On a lifting robot, a turntable's zero is found by a sensor on the carrier below it. The same part holds the cables that leave the carrier. Datum: a point on the carrier's top, 156.5 from the turntable's axis; x points outward, mm.
- Carrier: M4 threads at x = 15, y = ±8.
- Sensor: 30 × 12 × 8, two M3 screws 20 apart. Its back lies at x = 0, its middle 34.5 up, and it looks inward at a lug that passes at x = −10.
- Cables of 6, 4 and 3 diameter, as a bundle 6 × 13, centred 23 up. They need two ties, and must stay at least 30 outside the sensor's back.
- The carrier rises 60 and the cables flex with it; their pull must not move the sensor.
- 250 a year.

Sensor and cables both need an upright face, one near the turntable and one well outside it. A U of 3 mm sheet gives both with two bends. It is 34 wide, enough for the 30 mm sensor.

The inner leg is 43.5 high and carries the sensor on M3 threads cut in the sheet. The outer leg's far face lies at x = 52 and is 40 high. Cable pull goes down that leg into the foot and doesn't pass through the sensor's leg.

Two pairs of 5 mm holes, 18 apart along the cables, take 3.6 mm ties. Each pair is spaced so that the straps draw tight round a bundle 13 high. The foot's two 4.5 holes lie between the legs, where a key reaches them from above. Zinc plating suits dry indoor air.

CAD program (build123d, mm):

```python
"""Home bracket. Its inner leg carries the home sensor; the carrier's cables are tied to the outer one."""

import math
from build123d import *

SIDES = (-1, 1)
CLEAR = {3: 3.4, 4: 4.5, 5: 5.5, 6: 6.6, 8: 9.0}  # ISO 273 medium
SHEET_T, SHEET_R = 3, 3
TIE_W = 3.6
TIE_HOLE = 5
TIE_SET = math.sqrt(TIE_HOLE ** 2 - TIE_W ** 2) / 2  # from a hole's middle to the strap that is drawn tight against its wall
CARRIER_TIE, CARRIER_TIE_Y, CARRIER_TIE_Z = (9, 13), 9, 23  # on the home bracket, for all three cables that leave the carrier
CARRIER_Z = 102
CARRIER_T = 12
CARRIER_TOP = CARRIER_Z + CARRIER_T
RING_H = 24
RING_STEP = 4
SKIM = 0.5
RING_Z = CARRIER_TOP - SKIM
DISC_Z = RING_Z + RING_STEP + RING_H
SENSOR_BOLTS = 20


def polar(radius, angle):
    return radius * math.cos(math.radians(angle)), radius * math.sin(math.radians(angle))


def rounded_polygon(points):
    """A face through corners (x, y) or (x, y, radius)."""
    edges, ends = [], []
    for before, here, after in zip(points[-1:] + points[:-1], points, points[1:] + points[:1]):
        p = Vector(here[:2])
        if len(here) < 3 or not here[2]:
            ends.append((p, p))
            continue
        a, b = (Vector(before[:2]) - p).normalized(), (Vector(after[:2]) - p).normalized()
        half = math.radians(a.get_angle(b)) / 2
        reach = here[2] / math.tan(half)
        ends.append((p + a * reach, p + b * reach))
        edges.append(Edge.make_three_point_arc(ends[-1][0], p + (a + b).normalized() * here[2] * (1 / math.sin(half) - 1), ends[-1][1]))
    edges += [Edge.make_line(a[1], b[0]) for a, b in zip(ends, ends[1:] + ends[:1]) if (a[1] - b[0]).length > 1e-6]
    face = Face(Wire(edges))
    return face if face.normal_at().Z > 0 else -face


def turns_of(line):
    """Degrees by which a line of points turns left at each inner point."""
    ways = [math.degrees(math.atan2(b[1] - a[1], b[0] - a[0])) for a, b in zip(line, line[1:])]
    return ways, [(b - a + 180) % 360 - 180 for a, b in zip(ways, ways[1:])]


def folded(line, t, r, y0, y1):
    """Sheet bent along a line of (x, z), with its thickness to the left of that line."""
    ways, turns = turns_of(line)
    near, far = [], []
    for point, way, turn in zip(line, [ways[0], *ways], [0, *turns, 0]):
        dx, dz = polar(t / math.cos(math.radians(turn / 2)), way + turn / 2 + 90)
        near.append((*point, turn and (r + t if turn > 0 else r)))
        far.append((point[0] + dx, point[1] + dz, turn and (r if turn > 0 else r + t)))
    with BuildPart() as sheet:
        extrude(Plane.XZ.offset(-y0) * rounded_polygon(near + far[::-1]), amount=y1 - y0, dir=(0, 1, 0))
    return sheet.part


HOME_FEET, HOME_Z = [(15, s * 8) for s in SIDES], DISC_Z + 7 - CARRIER_TOP
HOME_W, HOME_REACH = 34, 52
HOME_LINE = [(0, HOME_Z + 9), (0, 0), (HOME_REACH, 0), (HOME_REACH, CARRIER_TIE_Z + 17)]
HOME_TIE_HOLES = [(e * CARRIER_TIE_Y, CARRIER_TIE_Z + s * (CARRIER_TIE[1] / 2 + TIE_SET)) for e in SIDES for s in SIDES]

with BuildPart() as bracket:
    add(folded(HOME_LINE, SHEET_T, SHEET_R, -HOME_W / 2, HOME_W / 2))
    with Locations(HOME_FEET):
        Hole(CLEAR[4] / 2)
    with Locations([Location((0, s * SENSOR_BOLTS / 2, HOME_Z), (0, 90, 0)) for s in SIDES]):
        Hole(1.5, depth=10)
    with Locations([Location((HOME_REACH, y, z), (0, 90, 0)) for y, z in HOME_TIE_HOLES]):
        Hole(TIE_HOLE / 2, depth=10)

result = bracket.part
```
